This is the right-hand outer wall of a commercial gas range's body. Positions are from its outer face, its front edge and the body's underside, in mm.

- Close the body from front to back cover, whose front face is 691 behind the front edge. The cover is held by M4 screws 10 in from the outer face, at heights 25, 190 and 355.
- Carry the outer rims of two grates at height 220, from the front to 610 back. They bear between 2 and 14 in from the outer face, with 300 N of pot on each grate.
- An inner wall stands 12.5 in. Its turned-out top edge, at height 219, can support this part from below.
- Meet the end of a splash panel. Its front rises at 610 back to height 332, slopes to 383 at 676 back, then runs level.
- Leg plates under the body reach to 10 from the outer face.
- Steam, grease and detergents; wiped daily.
- 1,000 a year.

The wall is seen and washed every day, so it is stainless 304. One millimetre is enough because the grates' load goes straight through the top flange into the inner wall's edge below. The sheet never has to bend under the pots.

It is laser-cut and folded in one piece, with a flange on each side:

- **Top, 14 mm:** covers the full width where the grate rims bear.
- **Front, 12.5 mm:** reaches the inner wall and closes the gap between the two.
- **Bottom, 9 mm:** stiffens the edge and stays 1 mm clear of the leg plates.
- **Rear, 20 mm:** puts the cover's screws in its middle. Its three 5.4 mm holes take M4 clinch nuts, since 1 mm of sheet is too thin to tap.

Behind 610 mm the outline rises and follows the splash panel. A relief slot 1 mm wide at that step separates the top flange from the upright sheet, so the fold doesn't tear it.

The model, in OpenSCAD:

```openscad
// Right side.

$fn = 96;

WIDTH = 606;
DEPTH = 790;
BODY_H = 220;
SKIN_T = 1;
FRAME_T = 1.5;
NOSE = 98;
BODY_L = DEPTH - NOSE;
RISER_Y = 610;
RISER_FRONT = 112;
RISER_H = 163;
RISER_FLAT = 16;
WALL_X = 289;
CLINCH_HOLE = 5.4;
BACK_SCREWS = [for (x = [-293, 293], z = [25, 190, 355]) [x, z]];

t = SKIN_T;
rear = BODY_L - SKIN_T;
top = BODY_H + RISER_H;
eps = 0.01;

// A flange folded from the side, inside radius t. It reaches width along -x from the outer corner
// at the origin; the side lies towards local +y (turn = 1) or -y (turn = -1).
module folded(t, width, turn, length) {
    step = 360 / $fn;
    linear_extrude(length)
        polygon([
            [-width, 0],
            for (a = [-90:step:0]) [-2 * t + 2 * t * cos(a), turn * (2 * t + 2 * t * sin(a))],
            [0, turn * 3 * t],
            [-t, turn * 3 * t],
            for (a = [0:-step:-90]) [-2 * t + t * cos(a), turn * (2 * t + t * sin(a))],
            [-width, turn * t]
        ]);
}

module side() {
    translate([-t, 0, 0])
        rotate([90, 0, 90])
            linear_extrude(t)
                difference() {
                    polygon([
                        [2 * t, 2 * t], [rear - 2 * t, 2 * t], [rear - 2 * t, top], [BODY_L - RISER_FLAT, top],
                        [RISER_Y, BODY_H + RISER_FRONT], [RISER_Y, BODY_H - 2 * t], [2 * t, BODY_H - 2 * t]
                    ]);
                    // bend relief
                    translate([RISER_Y - t / 2, BODY_H - 2 * t])
                        hull()
                            for (s = [-1, 1])
                                translate([0, s * t]) circle(d = t);
                }
}

// top, bottom, front and rear flanges
module flanges() {
    translate([0, RISER_Y - t, BODY_H])
        rotate([90, 0, 0])
            folded(t, WIDTH / 2 - WALL_X, -1, RISER_Y - 4 * t);
    translate([0, rear - 3 * t, 0])
        rotate([90, 0, 0])
            folded(t, 9, 1, rear - 6 * t);
    translate([0, 0, 4 * t])
        folded(t, WIDTH / 2 - WALL_X - FRAME_T, 1, BODY_H - 8 * t);
    translate([0, rear, 4 * t])
        folded(t, 20, -1, top - 8 * t);
}

screws = [for (s = BACK_SCREWS) if (s[0] > 0) [s[0] - WIDTH / 2, s[1]]];

module holes() {
    for (s = screws)
        translate([s[0], rear + eps, s[1]])
            rotate([90, 0, 0])
                cylinder(d = CLINCH_HOLE, h = t + 2 * eps);
}

difference() {
    union() {
        side();
        flanges();
    }
    holes();
}
```
